On the vacuum side of a gauge's feedthrough, a closure must join a ceramic tube to the pin inside it and seal both, leaking less than 1e-9 mbar l/s after repeated 450 °C bakes. The alumina tube is 6.35 mm across with a 1.8 mm bore and a 0.4 mm chamfer round its end, and metallised on its end and side; the 1.5 mm Kovar pin leaves through that end and carries a 3 mm bead that must rest on the closure, and an earthed sleeve surrounds the tube from 15.9 mm behind the end. Five of the six feedthroughs stand 12.7 mm off the axis of a 35 mm port and need 1 mm to its wall, so the closure may be 7.6 mm across at most; air at 1 bar pushes it off with no more than 3.2 N, and the shop, which has few people for leak-tight handwork, needs 9,000 a year.

With 9,000 seals a year and few skilled hands, the joints should all be made in a furnace. I therefore draw a cup from 0.3 mm Kovar strip in two stages, pierce it for the pin and nickel plate it so that the braze wets it. Kovar grows about as little as alumina in the bake.

The cup is 6 mm high. Its 6.45 mm bore leaves 0.05 mm a side round the ceramic, and about 4 mm of the wall fits that closely. The load of 3.2 N over π × 6.35 × 4 mm² is only 0.04 MPa, so the length serves the seal more than strength. The floor covers the ceramic's end as a second brazed face. The tube's chamfer meets the 0.6 mm bend inside the cup first and holds the floor about 0.02 mm off, a gap that the braze fills. Its 1.55 mm hole lets the pin through and leaves a flat ring under the bead.

The last 0.8 mm of the wall steps out by 0.1 mm a side to hold the braze filler. That makes the mouth 7.25 mm across outside, 1.17 mm from the port wall.

The model, in OpenSCAD:

```openscad
// Cap, mouth down. Its origin lies on the floor's outer face, SEAL_T above the ceramic's end.

$fn = 96;

BRAZE_PLAY = 0.05;
CERAMIC_PLAY = 0.1;  // on the diameter; the metallising takes 0.03 of it
INSULATOR_D = 6.35;
SEAL_BORE = INSULATOR_D + CERAMIC_PLAY;
SEAL_T = 0.3;
SEAL_BEND = 0.6;
CAP_H = 6;
CAP_MOUTH = 0.8;  // the stepped mouth holds the braze filler
CAP_FLARE = 0.1;
PIN_D = 1.5;

function heading(a, b) = atan2(b.y - a.y, b.x - a.x);
function left(angle) = [-sin(angle), cos(angle)];

// Line through corners, bent with radius r, then shifted to its left by d.
function bent_line(corners, r, d) =
    let (last = len(corners) - 1)
    concat(
        [corners[0] + d * left(heading(corners[0], corners[1]))],
        [for (i = [1 : last - 1])
            let (
                from = heading(corners[i - 1], corners[i]),
                to = heading(corners[i], corners[i + 1]),
                turn = to - from,
                side = sign(turn),
                centre = corners[i]
                    + side * r / cos(turn / 2) * left((from + to) / 2),
                steps = ceil(abs(turn) * $fn / 360)
            )
            for (k = [0 : steps])
                centre - (side * r - d) * left(from + turn * k / steps)],
        [corners[last] + d * left(heading(corners[last - 1], corners[last]))]
    );

function reversed(points) = [for (i = [len(points) - 1 : -1 : 0]) points[i]];

// Sheet of thickness t, turned about the axis through corners [r, z] of its middle.
module drawn_wall(t, bend, corners) {
    rotate_extrude()
        polygon(concat(
            bent_line(corners, bend + t / 2, t / 2),
            reversed(bent_line(corners, bend + t / 2, -t / 2))
        ));
}

wall = (SEAL_BORE + SEAL_T) / 2;
floor = -SEAL_T / 2;
step = CAP_MOUTH - CAP_H;

drawn_wall(SEAL_T, SEAL_BEND, [
    [(PIN_D + BRAZE_PLAY) / 2, floor],
    [wall, floor],
    [wall, step + SEAL_T],
    [wall + CAP_FLARE, step],
    [wall + CAP_FLARE, -CAP_H]
]);
```
